A transformer's core may be earthed at one place only, or current could circulate through its steel clamps. This part keeps each clamp off the yoke that it squeezes. There are four a unit, so 12,000 a year.

Datum: the middle of the yoke's window edge, x along the yoke, y across it toward its outer edge.

- **Yoke:** flat face, x ±198, y 0 to 66. The packs of sheets are shifted by 4 to lap the joints at the corners. So in the outermost pack the tip of an outer leg stands out to y 70 at one end, at 198 from the middle, and the yoke's own tip reaches 202 at the other.
- **Clamp:** flat steel web, longer than the yoke and reaching past its outer edge. It presses with about 0.6 MPa.
- **Bolts:** M10 at x ±206 and insulating sleeves of 8 diameter at x ±82.5, all at y 33.
- **Earth strip:** at one of the four places a copper strip, 20 wide and 1 thick, lies between clamp and yoke from y 39 outward, centred on x 0. The clamp must press it on the bare core.

Everything here belongs to a 220 °C insulation system and is varnished and baked.

The liner has to insulate under steady pressure and heat, and let one copper strip through. It is die cut from aramid board, which suits the 220 °C system and keeps its thickness under 0.6 MPa.

- **Thickness:** 1, the same as the earth strip, so the clamp bears on both at once and stays parallel to the yoke.
- **Outline:** 440 x 72. It stands 22 past the core at one end and 18 at the other, and 6 past the yoke's outer edge. One corner sets the height: a board of 68 would end 2 short of the leg's tip at y 70, with only 1 of air between the tip and the clamp, where a bent sheet or a burr could earth the core a second time. At 72 the board covers the tip with 2 to spare. The extra length also takes in the end bolts, with 8.5 of board left outside their holes.
- **Notch:** 24 wide from y 37 outward, so the strip has 2 of play at end and sides. At the other three places it stays empty, and the board round it still holds the clamp 1 off the core. One die therefore serves all four.
- **Holes:** 11 for the M10 bolts and 9 for the sleeves.
- **Corners:** rounded to 3.

The model, in FreeCAD:

```python
"""Clamp liner. Parts a clamp from its yoke, the yoke's window edge on y = 0. At the lower front clamp the notch takes the core's earth strip."""

import FreeCAD as App
import Part
from FreeCAD import Vector

both = (-1, 1)
leg_w = 66
leg_pitch = 165
core_w = 2 * leg_pitch + leg_w
die_cut_r = 3
liner_l, liner_h, liner_t = 440, 72, 1  # the height covers the tip of an outer leg, which stands out to 70
bolt_sleeve_d = 14
bolt_sleeve_play = 1
end_bolt_x, yoke_bolt_x, bolt_rise = (core_w + bolt_sleeve_d) / 2 + bolt_sleeve_play, leg_pitch / 2, leg_w / 2  # all four bolts lie on the yoke's middle line
yoke_hole = 9  # the sheets beside it run at 1.84 T over a few millimetres
core_earth_w = 20
liner_notch_w, liner_notch_z = core_earth_w + 4, 37
m10_hole = 11
clamp_bolt_holes = [(d, s * x, bolt_rise) for s in both for d, x in ((m10_hole, end_bolt_x), (yoke_hole, yoke_bolt_x))]

liner = Part.makeBox(liner_l, liner_h, liner_t, Vector(-liner_l / 2, 0, 0))
notch = Part.makeBox(liner_notch_w, liner_h, liner_t + 2, Vector(-liner_notch_w / 2, liner_notch_z, -1))
liner = liner.cut(notch)

corners = [e for e in liner.Edges if abs(e.BoundBox.ZLength - liner_t) < 0.01]
liner = liner.makeFillet(die_cut_r, corners)

holes = [Part.makeCylinder(d / 2, liner_t + 2, Vector(x, z, -1)) for d, x, z in clamp_bolt_holes]
liner = liner.cut(holes)

result = liner
Part.show(result)
```
